Two of these discs and a short shaft form the middle of a small air engine's crankshaft. They face away from each other, half a turn apart. Distances are from the car's middle plane, along the crank axis.
- Shaft: hexagon steel bar, 3 mm across flats, reaching 15.5 mm to each side. The disc is pressed on by hand.
- Bearing: an ABS frame 15 mm thick, whose bore is 6.0 mm at its faces and narrows to 5.84 in the middle.
- Crank pin: 3.8 mm, 13 mm off the axis, pushed in from outside. Its shoulder stops at 17.55 mm, its tip at 11.55.
- A pump passes close by: at the pin's radius the disc must stay more than 11.5 mm from the middle.
- 11.5 N on the pin, 81 rpm.
- 100,000 a year.

The disc is shaft hub, journal and crank arm at once. Acetal suits all three, since it slides well in ABS and takes a press fit.

The journal starts at 5.8 mm and has the same draft as its bore, so the play stays even along its 7.4 mm. A shoulder sets it 0.2 mm off the frame. Inside is a hexagon socket. Its last 6 mm are straight and grip the bar with 0.08 mm of interference; the rest is drafted, so the bar starts easily.

The pin's socket is 4.0 mm across and ends 12.1 mm from the middle, clear of the pump. The pin bears over 4.9 mm, which gives 11.5 / (3.8 × 4.9) = 0.6 MPa.

The disc is 32 mm across and hollow on its outer side, with a 1.6 mm web. A thicker block surrounds the socket, and a narrow rib joins it to the hub. The mould parts at the disc's back.

The model, in CadQuery:

```python
"""Crank disc. z = 0 is its outer face, 17.3 mm from the car's middle plane, and z points outward, so the journal lies at negative z."""

from math import atan2, cos, pi, radians, sin, tan
import cadquery as cq

DRAFT = 0.6
CLOSE_PLAY = 0.2
HEX_AF = 3
HEX_GRIP = 6
HEX_FIT = 0.08
DISC_BACK = 6.2
THROW = 13
DISC_R = 16
INNER_DISC_X = 17.3
DISC_W = 4.3
CRANKSHAFT_L = 31
CRANK_PIN_D = 4
MAIN_BEARING_D = 6
INNER_SOCKET_L = 5.2  # depth of the pin's socket from the disc's outer face; it ends clear of the pump
POST_X = 7.5


def taper(length, draft=DRAFT):
    return abs(length) * tan(radians(draft))


def turned(profile, x=0):
    """A body of revolution from its half section (radius, z), about the upright axis at x."""
    return cq.Workplane("XZ", origin=(x, 0, 0)).polyline(profile).close().revolve(360, (0, 0, 0), (0, 1, 0))


def rib(z, inset):
    """The outline at height z, set in by inset, of the rib that carries the crank pin's socket."""
    slope = atan2(2.7, 2)
    lean = tan(slope / 2)
    neck, head = THROW - 5.2 + inset * lean, THROW - 3.2 + inset * lean
    root, tip = 2 + inset, DISC_R - 1.2 - inset
    narrow, wide = 0.7 - inset, 3.4 - inset
    run = (2 - inset) * lean  # from the corner to the ends of its rounding
    bend_x, bend_y = head - run * cos(slope), wide - run * sin(slope)
    return (
        cq.Workplane("XY", origin=(0, 0, z))
        .moveTo(root, -narrow)
        .lineTo(neck, -narrow)
        .lineTo(bend_x, -bend_y)
        .tangentArcPoint((head + run, -wide), relative=False)
        .lineTo(tip, -wide)
        .lineTo(tip, wide)
        .lineTo(head + run, wide)
        .tangentArcPoint((bend_x, bend_y), relative=False)
        .lineTo(neck, narrow)
        .lineTo(root, narrow)
        .close()
        .val()
    )


shoulder, end = POST_X + 0.2 - INNER_DISC_X, 0.3 - INNER_DISC_X
floor, root = -DISC_W + 1.6, -DISC_W + 1
hub_r, hollow_r = 7.4 / 2, DISC_R - 1.5
journal_r = (MAIN_BEARING_D - CLOSE_PLAY) / 2
journal_tip = journal_r - taper(end - shoulder)  # the journal has the same draft as its bore

# disc, hollow toward its outer face, with hub and journal
disc = turned([
    (0, 0),
    (hub_r - taper(root), 0),
    (hub_r - taper(floor - root), floor),
    (hollow_r - taper(floor), floor),
    (hollow_r, 0),
    (DISC_R - taper(DISC_W), 0),
    (DISC_R, -DISC_W),
    (hub_r, -DISC_W),
    (hub_r - taper(shoulder + DISC_W), shoulder),
    (journal_r, shoulder),
    (journal_tip, end + 0.2),
    (journal_tip - 0.2, end),
    (0, end),
])

# boss and rib round the socket of the crank pin
pin_r = DISC_R - THROW - 0.025
disc = disc.union(turned([
    (0, -DISC_W),
    (pin_r, -DISC_W),
    (pin_r - taper(INNER_SOCKET_L - DISC_W), -INNER_SOCKET_L),
    (0, -INNER_SOCKET_L),
], THROW))
disc = disc.union(cq.Workplane(obj=cq.Solid.makeLoft([rib(root, 0), rib(0, taper(root))], True)))
disc = disc.cut(turned([
    (0, 0),
    (CRANK_PIN_D / 2 + 0.3, 0),
    (CRANK_PIN_D / 2, -0.3),
    (CRANK_PIN_D / 2, -DISC_BACK - 1),
    (0, -DISC_BACK - 1),
], THROW))

# press fit for hexagon bar of 3 mm across flats: a drafted entry, then a straight grip at the floor
corner = (HEX_AF - HEX_FIT) / 2 / cos(pi / 6)
entry = CRANKSHAFT_L / 2 - INNER_DISC_X - HEX_GRIP
grip = cq.Workplane("XY", origin=(0, 0, entry)).polygon(6, 2 * corner).extrude(HEX_GRIP)
funnel = (
    cq.Workplane("XY", origin=(0, 0, end))
    .polygon(6, 2 * (corner + taper(entry - end) / cos(pi / 6)))
    .workplane(offset=entry - end)
    .polygon(6, 2 * corner)
    .loft(ruled=True)
)
mouth = turned([(0, end), (corner + 0.3, end), (corner - 0.5, end + 0.8), (0, end + 0.8)])
disc = disc.cut(grip).cut(funnel).cut(mouth)

result = disc
```
